Householders press this key to step through the readings on a wall unit whose electronics are at mains potential, so it must insulate as well as move. From the tip and axis of the switch's plunger, which is 3.5 across, travels 0.3 and needs 2.5 N, the front panel has an opening of 16.8 x 10.8 with R2.4 corners, its rear face 0.6 and its front face 2.9 ahead of the tip. The switch's body begins 3.7 behind the tip, a row of light cells stands 9.5 to the right of the axis, and the key goes on the plunger before the panel is fitted; 3,000 a year.

The key is the only thing between a finger and live electronics, so it is a closed cap in flame-retardant ABS, 1.5 thick. It measures 16 x 10, which leaves 0.4 all round in the opening, and stands 0.8 proud; pressed, it is still 0.5 proud.

A flange of 18 x 13 behind the panel keeps the cap from being pulled out and covers the gap. It cannot be wider, since the light cells stand 0.5 from its edge. It rests 0.6 behind the panel.

A socket takes 2.5 mm of the plunger, up to a shoulder that sets the height. Its bore is 3.6, and three crush ribs narrow it to 3.2, so the cap holds by its own grip and moulding tolerance matters little. The socket ends 1.2 above the switch's body, four times the travel.

CAD program (CadQuery, mm):

```python
"""Key cap. z = 0 is the back of the flange. The switch's plunger is pressed between the socket's ribs, up to a shoulder."""

from math import radians, tan
import cadquery as cq

DEPTH = 161.5
STRIP_STEP = 9.5
STRIP_DEPTH = DEPTH - STRIP_STEP
WINDOW_T = 0.5
WINDOW_FLOOR = 2.7
KEY_W = 16
KEY_H = 10
KEY_CORNER = 2
KEY_PROUD = 0.8
KEY_WALL, KEY_SOCKET_D, KEY_SOCKET_L, KEY_SHOULDER, KEY_GRIP, KEY_BLEND = 1.5, 5.5, 2.5, 0.4, 0.3, 0.35
KEY_RIBS, KEY_RIB_R = 3, 0.4  # crush ribs
KEY_FLANGE_W, KEY_FLANGE_H, KEY_FLANGE_T = 18, 13, 1  # keeps the cap behind the bezel
DISPLAY_DEPTH = 145
TACT_H = 7.3
PLUNGER_D = 3.5
KEY_TOP = STRIP_DEPTH + WINDOW_FLOOR + WINDOW_T + KEY_PROUD - DISPLAY_DEPTH - TACT_H + KEY_FLANGE_T
MOULD_DRAFT = 1
RUNNING_PLAY = 0.1


def lean(height, draft=MOULD_DRAFT):
    """How far a drafted wall of this height leans."""
    return height * tan(radians(draft))


def drafted_block(width, height, corner, thickness):
    """A rounded rectangle on z = 0, drawn up with the mould's draft."""
    face = cq.Sketch().rect(width, height).vertices().fillet(corner)
    return cq.Workplane("XY").placeSketch(face).extrude(thickness, taper=MOULD_DRAFT)


room, bore = KEY_TOP - KEY_WALL, (PLUNGER_D + RUNNING_PLAY) / 2
shoulder, mouth = KEY_FLANGE_T, KEY_FLANGE_T - KEY_SOCKET_L
socket = room - mouth

rib = (
    cq.Workplane("XZ")
    .polyline([(0, -2 * KEY_RIB_R), (KEY_RIB_R / 4, -2 * KEY_RIB_R), (KEY_RIB_R, 0),
               (KEY_RIB_R, KEY_SOCKET_L), (0, KEY_SOCKET_L)])
    .close()
    .revolve(360, (0, 0, 0), (0, 1, 0))
    .val()
)
ribs = (
    cq.Workplane("XY", origin=(0, 0, mouth + KEY_BLEND + 2 * KEY_RIB_R))
    .polarArray((PLUNGER_D - KEY_GRIP) / 2 + KEY_RIB_R, 90, 360, KEY_RIBS)
    .eachpoint(lambda loc: rib.moved(loc))
)
hole = (
    cq.Workplane("XZ")
    .polyline([(0, mouth), (bore + KEY_BLEND, mouth), (bore, mouth + KEY_BLEND), (bore, shoulder),
               (bore - KEY_SHOULDER, shoulder), (bore - KEY_SHOULDER - lean(room), room), (0, room)])
    .close()
    .revolve(360, (0, 0, 0), (0, 1, 0))
    .faces(">Z").edges().fillet(KEY_BLEND)
    .cut(ribs)
)

boss = cq.Workplane(obj=cq.Solid.makeCone(
    KEY_SOCKET_D / 2 - lean(socket), KEY_SOCKET_D / 2, socket, pnt=cq.Vector(0, 0, mouth)))

# The sharp hollows: around the key on the flange, and around the pocket's roof
reach_x, reach_y = KEY_W / 2 + 0.2, KEY_H / 2 + 0.2
on_flange = cq.selectors.BoxSelector(
    (-reach_x, -reach_y, KEY_FLANGE_T - 0.05), (reach_x, reach_y, KEY_FLANGE_T + 0.05))
on_roof = cq.selectors.BoxSelector(
    (-reach_x, -reach_y, room - 0.05), (reach_x, reach_y, room + 0.05))

cap = (
    drafted_block(KEY_W, KEY_H, KEY_CORNER, KEY_TOP)
    .faces(">Z").edges().fillet(2 * KEY_BLEND)
    .union(drafted_block(KEY_FLANGE_W, KEY_FLANGE_H, KEY_CORNER, KEY_FLANGE_T))
    .cut(drafted_block(KEY_W - 2 * KEY_WALL, KEY_H - 2 * KEY_WALL, KEY_CORNER - KEY_WALL, room))
    .union(boss)
    .edges(on_flange + on_roof).fillet(KEY_BLEND)
    .cut(hole)
)

result = cap
```
